The forearm of a small robot has a belt drive on each flank. One cover design should close both.

Datum: cover's rim plane, x along the arm, y across, z outward, mm.

- Rim outline, smooth and mirrored about y 0: (90, 0), (90, 13), (93, 24), (108, 35), (138, 44), (175, 47), (215, 48), (255, 47), (288, 43), (318, 38), (340, 36), (358, 31), (371, 18), (376, 0).
- M3 threads in the forearm: (99, 0), (228, ±42), (317, ±32). A soft seal lies under the rim.
- Inside: pulleys at x 157 or 202 and at x 340, with their belt, reach z 17.5.
- Outside: nothing beyond z 32, so that the arm passes machine doors.
- Customers fix hoses and sensors on it, at two places, each with two M4 threads 20 apart.
- Coolant, oil and chips.
- 6,000 a year.

A thin open shell at 6,000 a year is a pressure die casting: A380 with 2.5 mm walls, painted. The outline is symmetrical about its length, so the same cover fits either flank.

It domes to 21 mm. Less the wall, that leaves 18.5 mm inside, about 1 mm over the pulleys. The sides slope in from the rim, which also frees the casting from the die. The rim gets 0.5 mm of stock and is milled flat for the seal.

Five Ø7 wells sink the M3 heads, with 4 mm of metal under each and a boss inside that reaches the rim. The boss of the rear screw is webbed to the wall.

Two round-ended pads rise to z 23 for accessories, 9 mm inside the limit. The metal there is only some 4 mm thick, so the M4 threads break through to the inside; unused ones need sealing plugs, and customers' screws need sealant on their threads. These screws may reach at most 5 mm into a pad, to z 18: at the front pad, longer ones would come within about 1 mm of the running belt.

The model, in CadQuery:

```python
"""Forearm cover."""

import math
from itertools import accumulate
import cadquery as cq

COVER_WALL = 2.5
COVER_STOCK = 0.5
PAD_L = 40
PAD_W = 20
FORE_PAD_HOLES = 20
DOME = ((0, 0), (0.04, 0.3), (0.18, 0.6), (0.5, 0.87), (1, 1))  # a cover's section: share of the way from rim to crown, share of its height
FORE_COVER_H = 21
FORE_HALF = ((90, 0), (90, 13), (93, 24), (108, 35), (138, 44), (175, 47), (215, 48), (255, 47), (288, 43), (318, 38), (340, 36), (358, 31), (371, 18), (376, 0))
FORE_PADS = ((115, 23), (301, 23))  # x, height over the rim
FORE_SCREWS = ((99, 0), (228, 42), (228, -42), (317, 32), (317, -32))
COVER_GRIP = 4  # metal under a cover screw's head
SCREW = 3
PAD_THREAD = (4, 8.5)  # size, depth
CLEARANCE = {2.5: 2.9, 3: 3.4, 4: 4.5, 5: 5.5, 6: 6.6, 8: 9, 10: 12}


def mirrored(half):
    """A whole outline from its upper half."""
    return (*((x, -z) for x, z in half), *half[-2:0:-1])


def tangents(points):
    """The way a smooth closed outline runs at each of its points."""
    steps = [cq.Vector(b) - cq.Vector(a) for a, b in zip((points[-1], *points), (*points, points[0]))]
    return [(a * (1 / a.Length ** 2) + b * (1 / b.Length ** 2)).normalized() for a, b in zip(steps, steps[1:])]


def inset(points, by):
    """The points of a smooth anticlockwise outline, moved inward."""
    return [(x - by * run.y, y + by * run.x) for (x, y), run in zip(points, tangents(points))]


def curved(points, like):
    """A closed spline. Sections of one loft are paced like the same outline."""
    pace = [0, *accumulate(math.dist(a, b) for a, b in zip(like, (*like[1:], like[0])))]
    first, *_, final = tangents(points)
    speed = math.dist(points[0], points[-1]) / math.dist(like[0], like[-1])
    edge = cq.Edge.makeSpline(
        [cq.Vector(*at) for at in points],
        tangents=[first * speed, final * speed],
        periodic=True,
        parameters=pace,
        scale=False,
    )
    return cq.Wire.assembleEdges([edge])


def post(x, y, z, diameter, height):
    """A round boss that stands at a point and widens upward."""
    return cq.Workplane(obj=cq.Solid.makeCone(diameter / 2, diameter / 2 + height / 30, height, cq.Vector(x, y, z)))


def pad(x, top, length, width, depth, flare=0.1):
    """A round-ended pad across the arm; it widens toward its root."""
    return (
        cq.Workplane("XY", origin=(x, 0, top - depth))
        .slot2D(length + 2 * flare * depth, width + 2 * flare * depth, 90)
        .workplane(offset=depth)
        .slot2D(length, width, 90)
        .loft()
    )


def dome(rim, crown, height, wall=0):
    """A cover's body over the plane z = 0, with stock on its rim; with wall, the room inside it."""
    edge, sections = inset(rim, 1.2 * wall), []
    for inward, up in DOME:
        level = up * (height - wall) if up else -COVER_STOCK
        points = [(a + (c - a) * inward, b + (d - b) * inward, level) for (a, b), (c, d) in zip(edge, crown)]
        sections.append(curved(points, rim))
    return cq.Workplane(obj=cq.Solid.makeLoft(sections))


FORE_OUTLINE = mirrored(FORE_HALF)
FORE_CROWN = [(52 + 0.8 * x, 0.36 * z) for x, z in FORE_OUTLINE]


def cover_skin():
    """The outside, with its pads and the wells of its screws."""
    skin = dome(FORE_OUTLINE, FORE_CROWN, FORE_COVER_H)
    for x, top in FORE_PADS:
        skin = skin.union(pad(x, top, PAD_L - 2, PAD_W - 3, 10).faces(">Z").edges().fillet(1.2))
    for x, y in FORE_SCREWS:
        skin = skin.cut(post(x, y, COVER_GRIP, 1.5 * SCREW + 2.5, FORE_COVER_H))
    return skin


def cover_room():
    """The inside, which follows the pads, less a boss round each screw."""
    height, boss = FORE_COVER_H + 6, 1.5 * SCREW + 6
    room = dome(FORE_OUTLINE, FORE_CROWN, FORE_COVER_H, COVER_WALL)
    # the rear pad stands on the slope, and the rear screw's boss is webbed to the wall
    room = room.union(pad(FORE_PADS[0][0], FORE_COVER_H - COVER_WALL + 0.5, PAD_L - 9, PAD_W - 9, 8))
    room = room.cut(post(FORE_SCREWS[0][0] - 4, 0, -1, boss - 1, height))
    for x, y in FORE_SCREWS:
        room = room.cut(post(x, y, -1, boss, height))
    return cq.Workplane(obj=max(room.solids().vals(), key=lambda solid: solid.Volume()))


def make_forearm_cover():
    cover = cover_skin().cut(cover_room())

    # rim
    cover = cover.cut(cq.Workplane("XY", origin=(233, 0, 0)).rect(300, 110).extrude(-2 * COVER_STOCK))

    # screw holes
    cover = cover.cut(
        cq.Workplane("XY").pushPoints(FORE_SCREWS).circle(CLEARANCE[SCREW] / 2).extrude(COVER_GRIP + 0.5)
    )

    # pad threads
    size, depth = PAD_THREAD
    for x, top in FORE_PADS:
        cover = cover.cut(
            cq.Workplane("XY", origin=(x, 0, top))
            .pushPoints([(0, -FORE_PAD_HOLES / 2), (0, FORE_PAD_HOLES / 2)])
            .circle(size / 2)
            .extrude(-depth)
        )
    return cover


result = make_forearm_cover()
```
